This gear turns the turret of a demolition robot. It meshes inside a bought slew ring with 74 internal teeth, module 5, 20 degrees, at a centre distance of 142.5 mm.

It sits on a hydraulic motor's shaft with an ISO 14 spline, 8 x 36 x 42. The shaft's shoulder is 3 mm above the deck, and the turret's underside 56 mm above it. An 8 mm thick end cap also has to fit in between. The ring's teeth begin 4 mm above the deck and run past the top of that space.

Peak torque is 965 N m, in both directions, with shocks when the boom stops. The teeth run in grease, with some dust. One per machine, 40 a year.

Centre distance fixes the count: 74 - 2 × 142.5 / 5 = 17 teeth, on an 85 mm pitch circle. Peak tooth force is then 965 / 0.0425 = 22.7 kN.

Between shoulder and turret there are 53 mm. The end cap takes 8, and I use 43 mm for the gear, which leaves 2 mm of air. Of that width 42 mm meets the ring. Bending at the tooth root is about 22,700 / (42 × 5 × 0.30) = 360 MPa. This calls for a case-hardened steel, 16MnCr5, with a hard flank and a tough core. Root fillets of 2.5 mm ease the shocks.

The blank is turned and hobbed, the spline broached, and the bore ground to 36 mm after hardening so that it centres on the shaft. Each tooth is 0.2 mm thin at the pitch circle for backlash.

The model, in FreeCAD:

```python
"""Slew pinion. z = 0 is its lower face, on the shaft's shoulder, 3 mm above the deck."""

import math
import FreeCAD as App
import Part
from FreeCAD import Vector

MODULE = 5
PINION_TEETH = 17
PINION_H = 43
PINION_BORE = 36
SPLINES, SPLINE_W, SPLINE_D = 8, 7, 42  # ISO 14, 8 x 36 x 42
Z = Vector(0, 0, 1)


def polar(radius, angle):
    return Vector(radius * math.cos(math.radians(angle)), radius * math.sin(math.radians(angle)), 0)


def slope(angle):
    return math.tan(math.radians(angle))


def line(a, b):
    return Part.LineSegment(a, b).toShape()


def arc(a, b, c):
    return Part.Arc(a, b, c).toShape()


def curve(points):
    spline_curve = Part.BSplineCurve()
    spline_curve.interpolate(points)
    return spline_curve.toShape()


def teeth(count, inner, outer, thin):
    """An involute outline of 20 degrees between two radii; thin comes off each tooth at the pitch circle."""
    pitch = MODULE * count / 2
    base = pitch * math.cos(math.radians(20))

    def half(r):
        a = math.acos(min(base / r, 1))
        return 90 / count + math.degrees(slope(20) - math.radians(20) - math.tan(a) + a - thin / 2 / pitch)

    low, edges = max(inner, base), []
    radii = [low + (outer - low) * f for f in (0, 0.15, 0.4, 0.7, 1)]
    for k in range(count):
        mid = 360 * k / count
        up = [polar(r, mid - half(r)) for r in radii]
        down = [polar(r, mid + half(r)) for r in radii]
        foot = [polar(inner, a) for a in (mid - half(low), mid + half(low), mid + 180 / count, mid + 360 / count - half(low))]
        if low > inner:
            edges.append(line(foot[0], up[0]))
        edges += [curve(up), arc(up[-1], polar(outer, mid), down[-1]), curve(down[::-1])]
        if low > inner:
            edges.append(line(down[0], foot[1]))
        edges.append(arc(*foot[1:]))
    return Part.Wire(edges)


PINION_BACKLASH = 0.2


def spline():
    """The teeth of the spline, without its core."""
    w, r = SPLINE_W / 2, SPLINE_D / 2
    points = []
    for k in range(SPLINES):
        turn = App.Rotation(Z, 360 * k / SPLINES)
        points += [turn.multVec(Vector(x, y, 0)) for x, y in ((15, -w), (r, -w), (r, w), (15, w))]
    return Part.makePolygon(points + points[:1])


pitch = MODULE * PINION_TEETH / 2
root = pitch - 1.25 * MODULE
p = Part.Face(teeth(PINION_TEETH, root, pitch + MODULE, PINION_BACKLASH)).extrude(Z * PINION_H)
root_edges = [
    e for e in p.Edges
    if e.BoundBox.ZLength > PINION_H - 0.01
    and abs(math.hypot(e.CenterOfMass.x, e.CenterOfMass.y) - root) < 0.01
]
p = p.makeFillet(MODULE / 2, root_edges)
p = p.cut(Part.makeCylinder(PINION_BORE / 2, PINION_H))
p = p.cut(Part.Face(spline()).extrude(Z * PINION_H))

result = p
Part.show(result)
```
